- Presses one of two limit switches as an actuator's rod reaches each end of its stroke.
- It rides on a plastic rail, 14.6 mm long, 1.7 thick at its middle and 1.55 at its ends, with a 3.1 mm wide track between a shoulder and a barb.
- Heights below the rail's middle: plunger free 1.4 mm, switching 1.9, bottomed 2.4; switch case 3.0.
- Plungers are 2 mm across. A switch should open when the spring's middle is 5.7 mm from its plunger; travel may go on for 2.5 mm more.
- Plunger force 2 N. Guide plays use up 0.4 mm of height and switch scatter 0.3.
- No switch may be forced, and nothing is adjusted at assembly.
- Greased surroundings; 20,000 a year.

A rigid cam high enough to trip every switch would crush some of them, so the cam itself has to give. I make it a bow of hard 301 strip, 0.2 mm thick and 3 mm wide, blanked and then bent and curled.

The crown stands 3.2 mm below the rail's middle, 1.3 past the switching point. Plays and scatter take 0.7, the bow's lift on its chamfered rail takes 0.15, and the remaining 0.45 lets the ramp bend while it builds up the plunger's 2 N. Once the plunger is home the bow flattens. It also bends 0.2 mm where it meets the switch case.

Ramps at 30° lift the load gradually from either side. The ends curl round the rail at an inside radius of 0.8 mm, 14 mm apart, and finish in 2 mm hooks. That leaves 0.5 mm between each curl and the rail's end face, but no play as drawn: the rail's square end corners lie 0.83 mm from the curl's centre and foul its 0.8 mm radius by 0.03. I therefore ask the rail's designer to chamfer its end edges 0.3 mm above and below before either part is made, across the track only, so that the barb keeps its full hold on the spring. This gives about 0.2 mm of play at each end and lets the bow lift 0.15 mm before its ramps bear on the rail. The hooks slide outward along the rail as the bow lengthens. The short span keeps the ramps stiff; the actual force is to be tested.

The model, in build123d:

```python
"""Cam spring. A bow with X along the rod; Z = 0 is the crown's face. Its curled ends slide on the ends of the guide's rail."""

import math
from build123d import *

def polar(origin, radius, angle):
    return origin[0] + radius * math.cos(math.radians(angle)), origin[1] + radius * math.sin(math.radians(angle))


PLUNGER_TRIP = 8.4
SWITCH_Z = -2.7
CAM_THICKNESS, CAM_WIDTH, CAM_BEND, CAM_RAMP, CAM_HOOK, CAM_SPAN = 0.2, 3, 0.8, 30, 2, 14  # span: between the middles of its two curls
RAIL_Z = 7.6
CAM_Z = SWITCH_Z + PLUNGER_TRIP - 1.3
CAM_CURL = polar((CAM_SPAN / 2, RAIL_Z), CAM_BEND + CAM_THICKNESS, CAM_RAMP - 90)  # where a ramp ends
CAM_CROWN = CAM_CURL[0] - (CAM_CURL[1] - CAM_Z) / math.tan(math.radians(CAM_RAMP))  # half its length


def rise(height, angle):
    return height * math.tan(math.radians(angle))


CAM_FLAT = CAM_CROWN - rise(CAM_BEND + CAM_THICKNESS, CAM_RAMP / 2)  # half the crown, between its bends
CAM_SLOPE = math.dist((CAM_CROWN, CAM_Z), CAM_CURL) - (CAM_CROWN - CAM_FLAT)

radius = CAM_BEND + CAM_THICKNESS / 2
with BuildPart() as spring:
    with BuildSketch(Plane.XZ):
        with BuildLine():
            crown = Line((0, CAM_THICKNESS / 2), (CAM_FLAT, CAM_THICKNESS / 2))
            knee = JernArc(crown @ 1, crown % 1, radius, CAM_RAMP)
            ramp = PolarLine(knee @ 1, CAM_SLOPE, CAM_RAMP)
            curl = JernArc(ramp @ 1, ramp % 1, radius, 180 - CAM_RAMP)
            PolarLine(curl @ 1, CAM_HOOK, 180)
        trace(line_width=CAM_THICKNESS)
    extrude(amount=CAM_WIDTH / 2, both=True)
    mirror(about=Plane.YZ)

result = spring.part
```
